- Covers two screws on the front of a prosthetic knee and gives a place for a name. It must come off by hand tool and go back undamaged.
- Datum: midway between the screws, which sit 12 mm to each side.
- Panel: convex plastic, 2 mm thick, with a recess 0.7 mm deep. The recess is 38 mm wide at its bottom edge, 7.6 mm below the datum, with R10 corners, and about 40 mm wide at the top.
- Another pad begins 6.3 mm above the datum.
- Screw wells: 6.2 mm across, about 4 mm deep from the recess; button heads 1.65 mm high.
- A 3 mm hole goes through the panel at the datum.
- Rain, sunlight, and scuffs from kneeling.
- 1,500 yearly.

Glue would tear the badge or the paintless plastic under it, so this one holds by its own shape. I mould it in EPDM, which stands weather and bends enough to be prised out.

The body follows the panel's curve, 1.3 mm thick: 0.7 mm in the recess and 0.6 mm proud. Its top edge stops 5.7 mm above the datum and leaves 0.6 mm to the next pad.

Behind it a barbed stem goes through the 3 mm hole and opens to 4.2 mm behind the wall. Alone it would let the ends lift, so two short hollow stems grip the screw wells with about 0.35 mm of squeeze a side. Being hollow, they give way easily. They end 0.15 mm above the screw heads, so the badge lies flat.

A field of 28 x 7.5 mm, sunk 0.3 mm, keeps a printed name away from scuffs.

CAD program (CadQuery, mm):

```python
"""Badge. The origin is on the knee's axis, 49.5 mm above the brief's datum and behind the panel; x points forward and z up."""

import math
import cadquery as cq

BRIDGE_FRONT = 27.5
SHELL_ROWS = [(-182, -34, 21.5, 28, 4.5, 2.5), (-170, -35.5, 23, 29, 4.5, 2.5), (-150, -36, 26.5, 30, 4.5, 2.5), (-132, -35.5, 29, 31, 4.3, 2.5),
              (-115, -34, 31, 31.5, 4, 2.5), (-98, -34.5, 32.5, 32, 4, 2.5), (-78, -34.5, 33.5, 32.5, 4, 2.5), (-56, -28, 35, 33, 4, 2.5),
              (-38, -22.5, 36, 33, 4, 2.5), (-27, -23.5, 37.5, 33.5, 4.5, 2.5), (-17, -28.5, 39.5, 34.5, 5, 2.6), (-8, -31.5, 41.5, 35, 5.5, 2.6),
              (0, -32.5, 42, 35, 5.5, 2.6), (10, -31, 41, 35, 5.5, 2.6), (18, -27, 37.5, 34.5, 5.5, 2.8), (24, -21.5, 32, 33.5, 5, 3),
              (28, -16, 25.5, 31.5, 4.5, 3.3), (30.5, -10.5, 18, 28.5, 4, 3.5), (32, -5, 10, 22, 3.5, 3.5)]
WALL = 2
SEAM = 0.3
NOTCH_X = 22.5
KNEE_PAD = [(22, 25), (23, 0), (19, -57)]  # half width and z
KNEE_PAD_R = 10
PAD_SUNK = 0.7
PAD_PROUD = 0.6
BADGE_Z = -43.5
HATCH_DEEP = 0.3
BADGE_FIELD = (28, 7.5)
BADGE_FIELD_R = 2.5
FRONT_SCREWS, BADGE_MIDDLE = [(-12, -49.5), (12, -49.5)], -49.5  # the screws lie under the badge
WELL_D = 6.2
RUBBER_GRIP = 0.3
BARB_HOLE = 3
BARB = 0.6
UPRIGHT = cq.Location(cq.Plane(origin=(0, 0, 0), xDir=(0, 0, 1), normal=(1, 0, 0)))


def turned(*points):
    """A solid revolved about X from (radius, x) corners."""
    return cq.Workplane("XZ").polyline([(x, -r) for r, x in points]).close().revolve(360, (0, 0, 0), (1, 0, 0))


def section(x, half, z0, z1, mid, n_low, n_high):
    """The outline across X: widest at mid; a fullness of 2 is an ellipse, 6 nearly a square."""
    edges = []
    for high, power in ((z1 - mid, n_high), (z0 - mid, n_low)):
        turns = [k * math.pi / 400 for k in range(401)]
        rise = [high * math.sin(t) ** (2 / power) if 0 < k < 400 else 0 for k, t in enumerate(turns)]
        fine = [(x, half * math.copysign(abs(math.cos(t)) ** (2 / power), math.cos(t)), mid + r) for t, r in zip(turns, rise)]
        run = [0]
        for a, b in zip(fine, fine[1:]):
            run.append(run[-1] + math.dist(a, b))
        points = [cq.Vector(*fine[0])]
        i = 0
        for k in range(1, 14):
            s = run[-1] * k / 14
            while run[i + 1] <= s:
                i += 1
            t = (s - run[i]) / (run[i + 1] - run[i])
            points.append(cq.Vector(*[a + (b - a) * t for a, b in zip(fine[i], fine[i + 1])]))
        points.append(cq.Vector(*fine[-1]))
        ways = [cq.Vector(0, 0, math.copysign(run[-1] / 14, way * high)) for way in (1, -1)]
        edges.append(cq.Edge.makeSpline(points, tangents=ways, parameters=list(range(15)), scale=False))
    return cq.Wire.assembleEdges(edges)


def even(rows, count):
    """Rows at even steps, on curves that pass through the given ones and never overshoot them."""
    steps = [math.hypot(b[0] - a[0], max(abs(v - u) for u, v in zip(a[1:4], b[1:4]))) for a, b in zip(rows, rows[1:])]
    rates = [[(v - u) / h for u, v in zip(a, b)] for a, b, h in zip(rows, rows[1:], steps)]
    slopes = [rates[0], *([2 * p * q / (p + q) if p * q > 0 else 0 for p, q in zip(a, b)] for a, b in zip(rates, rates[1:])), rates[-1]]
    out = []
    for i in range(count):
        s, k = i * sum(steps) / (count - 1), 0
        while k < len(steps) - 1 and s > steps[k]:
            s, k = s - steps[k], k + 1
        t, h = s / steps[k], steps[k]
        out.append([(1 + 2 * t) * (1 - t) ** 2 * a + t * (1 - t) ** 2 * h * p + t * t * (3 - 2 * t) * b + t * t * (t - 1) * h * q
                    for a, b, p, q in zip(rows[k], rows[k + 1], slopes[k], slopes[k + 1])])
    return out


def shin_form(inset=0):
    """The knee's outer form, or the same further in."""
    top = SHELL_ROWS[-1][0]
    _, back, front, half, *_ = next(row for row in SHELL_ROWS if row[0] == 0)
    rows = [(z * (1 - inset / top), b * (1 - inset / half), r * (1 + inset / back), f * (1 - inset / front), 0, *n) if z > 0 else (z, b - inset, r + inset, f - inset, 0, *n)
            for z, r, f, b, *n in SHELL_ROWS]
    return cq.Workplane(obj=cq.Solid.makeLoft([section(*row).moved(UPRIGHT) for row in even(rows, 36)]))


def pad_prism():
    """The knee pad's outline from the front, drawn out along x."""
    outline = [(way * y, z) for way in (1, -1) for y, z in KNEE_PAD[::-way]]
    prism = cq.Workplane("YZ").workplane(offset=NOTCH_X + 1).polyline(outline).close().extrude(25)
    prism = prism.edges("|X").edges("<Z").fillet(KNEE_PAD_R)
    return prism.edges("|X").edges(">Z").fillet(KNEE_PAD_R / 2)


def badge_place():
    """Inside the front panel, behind the badge's middle."""
    line = cq.Edge.makeLine(cq.Vector(0, 0, BADGE_MIDDLE), cq.Vector(60, 0, BADGE_MIDDLE))
    inside = max(spot.X for spot in line.intersect(shin_form(WALL).val()).Vertices())
    return (inside, 0, BADGE_MIDDLE)


def barb(length):
    """A rubber stem that is pushed through a wall and catches behind it, at x = 0."""
    stem = BARB_HOLE / 2
    return turned((0, -2.2), (stem - 0.5, -2.2), (stem + BARB, -0.5), (stem + BARB, -0.1), (stem, -0.1), (stem, length), (0, length))


def badge_face():
    """All that lies behind the badge's face, with its sunk field."""
    field = (
        cq.Workplane("YZ", origin=(NOTCH_X, 0, BADGE_MIDDLE))
        .rect(*BADGE_FIELD)
        .extrude(25)
        .edges("|X")
        .fillet(BADGE_FIELD_R)
        .cut(shin_form(HATCH_DEEP - PAD_PROUD))
    )
    above = cq.Workplane("XY", origin=(0, 0, BADGE_Z - SEAM)).rect(200, 200).extrude(100)
    return pad_prism().cut(above).intersect(shin_form(-PAD_PROUD)).cut(field)


def badge_seat():
    seat = shin_form(PAD_SUNK)
    for y, z in FRONT_SCREWS:
        seat = seat.cut(cap_stem(3.8).translate((BRIDGE_FRONT, y, z)))
    return seat.cut(barb(WALL).translate(badge_place()))


def cap_stem(tip):
    """A hollow stem that grips in a screw's well."""
    return turned((1.8, tip), (WELL_D / 2 - 0.3, tip), (WELL_D / 2 + 0.1 + RUBBER_GRIP, tip + 0.7), (WELL_D / 2 + 0.2 + RUBBER_GRIP, 16), (1.6, 16))


# Pulls off the front panel's two upper screws, so that the covers come off unharmed
result = badge_face().cut(badge_seat())
```
